- Drives the lifting arms of a robot: it sits on a gearmotor's shaft and pulls a #35 roller chain (pitch 9.525 mm, roller 5.08) to a 31-tooth sprocket.
- The motor gives 32 N m, 42 at its current limit. The arms need 70 N m; the chain passes on 95 %.
- Datum: the gearhead's mounting face. The shaft is 16 mm across and 25 long, with a 5 × 5 × 20 key from 4 to 24 mm whose top is 10 mm from the axis.
- A pilot stands 2 mm proud of the face. A cover plate from 3 to 5 mm has a 30 mm hole round the shaft.
- Chain centre: 16 mm. The ends of the wheel's bolts sweep past at 27 mm.
- Slow turning, both ways, in grit and splashes.
- 100 a year.

The arms' 70 N m must come from 32, so the ratio has to exceed 70 / (32 × 0.95) = 2.3. Thirteen teeth against 31 give 2.38, and 72 N m.

The part is C45, turned with its hub in one piece. The roller gaps are then milled, the keyway is broached, and black zinc keeps rust off. The teeth are 4.3 mm thick and bevelled on both sides, so the chain finds them.

The hub is 28 mm across, so it passes the cover's 30 mm hole and stays under the chain's plates. It is 22 mm long, from 2.5 to 24.5 mm, and covers the whole key. At the current limit the key bears 42 / 0.008 = 5.3 kN on 20 × 2.4 mm, about 110 MPa. An M4 set screw stops the pinion from creeping along the shaft. It sits inboard of the teeth.

The part in CadQuery (millimetres):

```python
"""Flipper pinion.

z = 0 is the hub's inner end, 2.5 mm out from the gearhead's mounting face; +Z points away from the motor.
FLIPPER_CHAIN_Y and FLIPPER_PINION_Y count from the robot's middle, where that face is at 110.
"""

from math import acos, atan2, cos, degrees, pi, radians, sin, tan
import cadquery as cq

LEAD_IN = 0.4
CHAIN_35 = dict(pitch=9.525, roller=5.08, inner=4.78, plate=1.25, high=8.8, pin=3.6, long=11.9, bevel=(4.5, 1.1))  # ANSI #35
FLIPPER_PINION_TEETH = 13
SPROCKET_35_T = 4.3
FLIPPER_CHAIN_Y = 126
FLIPPER_PINION_Y = 112.5
FLIPPER_PINION_SIZE = dict(chain=CHAIN_35, teeth=FLIPPER_PINION_TEETH, thick=SPROCKET_35_T, middle=FLIPPER_CHAIN_Y - FLIPPER_PINION_Y, hub=(28, 22), bore=16, keyway=(5.04, 10.3), screw=(4, 6.5))


def polar(r, angle):
    return r * cos(radians(angle)), r * sin(radians(angle))


def pitch_radius(chain, teeth):
    return chain["pitch"] / (2 * sin(pi / teeth))


def tip_radius(chain, teeth):
    return chain["pitch"] * (0.6 + 1 / tan(pi / teeth)) / 2


def roller_gap(chain, teeth):
    """Half of the ISO 606 tooth gap that lies on +X, midway between its limits: the centres of seat and flank, and the flank's foot and top."""
    roller, tip = chain["roller"], tip_radius(chain, teeth)
    seat_r, seat_angle = 0.505 * roller + 0.035 * roller ** (1 / 3), 130 - 90 / teeth
    flank_r = roller * (0.12 * (teeth + 2) + 0.008 * (teeth**2 + 180)) / 2
    seat, into_tooth = cq.Vector(pitch_radius(chain, teeth), 0), cq.Vector(*polar(1, 180 - seat_angle / 2))
    flank = seat + into_tooth * (seat_r + flank_r)
    back = degrees(acos((flank.Length**2 + tip**2 - flank_r**2) / (2 * flank.Length * tip)))
    top = cq.Vector(*polar(tip, degrees(atan2(flank.y, flank.x)) - back))
    return seat, flank, seat + into_tooth * seat_r, top


def below(p):
    return cq.Vector(p.x, -p.y)


def turned(p, angle):
    """The point, turned about the Z axis."""
    c, s = polar(1, angle)
    return cq.Vector(p.x * c - p.y * s, p.x * s + p.y * c)


def toothed_disc(chain, teeth, thick):
    """About z = 0, with the teeth bevelled on both sides."""
    seat, flank, foot, top = roller_gap(chain, teeth)
    seat_r, flank_r, tip, (down, inward) = (foot - seat).Length, (foot - flank).Length, tip_radius(chain, teeth), chain["bevel"]
    flank_middle = flank + ((foot - flank) + (top - flank)).normalized() * flank_r
    # Middle and end of each arc, from one tooth tip to the next
    tooth = [
        (below(flank_middle), below(foot)),
        (cq.Vector(seat.x - seat_r, 0), foot),
        (flank_middle, top),
        (cq.Vector(*polar(tip, 180 / teeth)), turned(below(top), 360 / teeth)),
    ]
    outline = cq.Workplane("XY").moveTo(top.x, -top.y)
    for k in range(teeth):
        for middle, end in tooth:
            outline = outline.threePointArc(turned(middle, 360 / teeth * k), turned(end, 360 / teeth * k))
    disc = outline.close().extrude(thick / 2, both=True)

    half = [(0, thick / 2), (tip - down, thick / 2), (tip + down / 4, thick / 2 - 1.25 * inward)]
    bevelled = (
        cq.Workplane("XZ")
        .polyline([(r, -z) for r, z in half] + half[::-1])
        .close()
        .revolve(360, (0, 0, 0), (0, 1, 0))
    )
    return disc.intersect(bevelled)


def hub_sprocket(chain, teeth, thick, middle, hub, bore, keyway, screw):
    """The hub stands on z = 0; the keyway lies along +X and the set screw along +Y."""
    disc = toothed_disc(chain, teeth, thick)
    key_slot = cq.Workplane("XY").box(keyway[1], keyway[0], hub[1], centered=(False, True, False))
    screw_hole = cq.Workplane("XZ", origin=(0, 0, screw[1])).circle(screw[0] / 2).extrude(-hub[0] / 2)
    return (
        cq.Workplane("XY")
        .circle(hub[0] / 2)
        .extrude(hub[1])
        .faces("<Z or >Z")
        .chamfer(LEAD_IN)
        .union(disc.translate((0, 0, middle)))
        .faces(">Z")
        .workplane(origin=(0, 0, hub[1]))
        .hole(bore)
        .faces("<Z or >Z")
        .edges(cq.selectors.RadiusNthSelector(0))
        .chamfer(LEAD_IN)
        .cut(key_slot)
        .cut(screw_hole)
    )


result = hub_sprocket(**FLIPPER_PINION_SIZE)
```
